This arm links the sweeper's rear drive axle to a cross beam, which pivots on a ball joint ahead of it. Its rear end also takes the rod that holds the axle sideways.

Datum: the beam's rear face (x = 0, rearward positive) at the beam's mid height (z = 0). The beam is 80 high.
- Axle pad: sits on top at z = 30, 50 wide, from x = 132 to 242. Two M12 bolts come up from below at x = 149 and 225, each inside a steel sleeve 20 mm outside, which takes the clamping force.
- Side rod: its upright stud is at x = 512, in a 12 mm plate that lies at z = 30. The stud's nut, below the plate, needs free space.
- Go no lower than z = −40.

Loads: 3.2 kN up or down at the ball, x = −98; 4.7 kN sideways at the stud. Wet and salty. 120 a year.

The arm is bent both ways: upright ahead of the axle and sideways behind it. A closed box suits both, so I take 40 × 60 × 4 tube in S355, sawn to 482 mm and welded to the beam. Its 60 mm height puts the top face at the pad's level. A width of 45 would lower the two stresses below to about 110 and 145 MPa, but it is not a stock size, and 120 arms take only 58 m a year, too little to have it rolled.

The sleeves pass through 20.2 mm holes in top and bottom. At the front hole the upright moment is 3.2 kN × 0.247 m = 790 N m, about 130 MPa with the holes taken off. At the rear hole the side load gives 4.7 × 0.287 = 1.35 kN m, about 170 MPa. Both leave room for shocks.

The tube stops 30 mm short of the stud. The rod's plate can lie on the arm's top and be welded there, while the nut hangs free behind the end. Both holes are drilled in a jig, since they must meet the axle's threads.

Left open, the rear end would let salt spray reach the inside, where paint doesn't. So after painting, the inside gets cavity wax, sprayed in from that end. The lance must be thin, as the sleeves leave only 6 mm on each side, and it must reach past both, up to the beam. A push-in cap then closes the end, before the rod's stud goes in. With a head 5 mm thick it stays 14 mm clear of the nut.

CAD program (OpenSCAD, mm):

```openscad
// Trailing arm left. It is drawn along z: z here is the brief's x (rearward), and y here is the brief's z (up).
// The origin is the brief's datum, in the middle of the arm's width.

$fn = 96;

FRONT_AXLE = 25;
WHEELBASE = 1425;
REAR_AXLE = FRONT_AXLE + WHEELBASE;

ARM_PIVOT_X = 1165;
TRAILING = [40, 60, 4];  // a stock size
PAD_BOLT = 38;
LINK_EYE_HIGH = 38;
ARM_BEAM = [60, 80, 5];
ARM_FRONT = ARM_PIVOT_X + LINK_EYE_HIGH + ARM_BEAM[0];
PANHARD_X = 1775;
CRUSH_SLEEVE = [20, 3.5];  // the axle's bolts clamp through these, not through the hollow arm

eps = 1;

module rounded_rectangle(wide, high, radius) {
    offset(r = radius)
        square([wide - 2 * radius, high - 2 * radius], center = true);
}

module box_section(wide, high, wall) {
    difference() {
        rounded_rectangle(wide, high, 2 * wall);
        rounded_rectangle(wide - 2 * wall, high - 2 * wall, wall);
    }
}

module trailing_arm(end) {
    reach = REAR_AXLE - ARM_FRONT;
    difference() {
        linear_extrude(end - ARM_FRONT)
            box_section(TRAILING[0], TRAILING[1], TRAILING[2]);
        for (z = [reach - PAD_BOLT, reach + PAD_BOLT])
            translate([0, 0, z])
                rotate([90, 0, 0])
                    cylinder(d = CRUSH_SLEEVE[0] + 0.2, h = TRAILING[1] + 2 * eps, center = true);
    }
}

// After painting, the inside is waxed from the rear end, which a push-in cap then closes; the cap is not drawn
trailing_arm(PANHARD_X - 30);
```
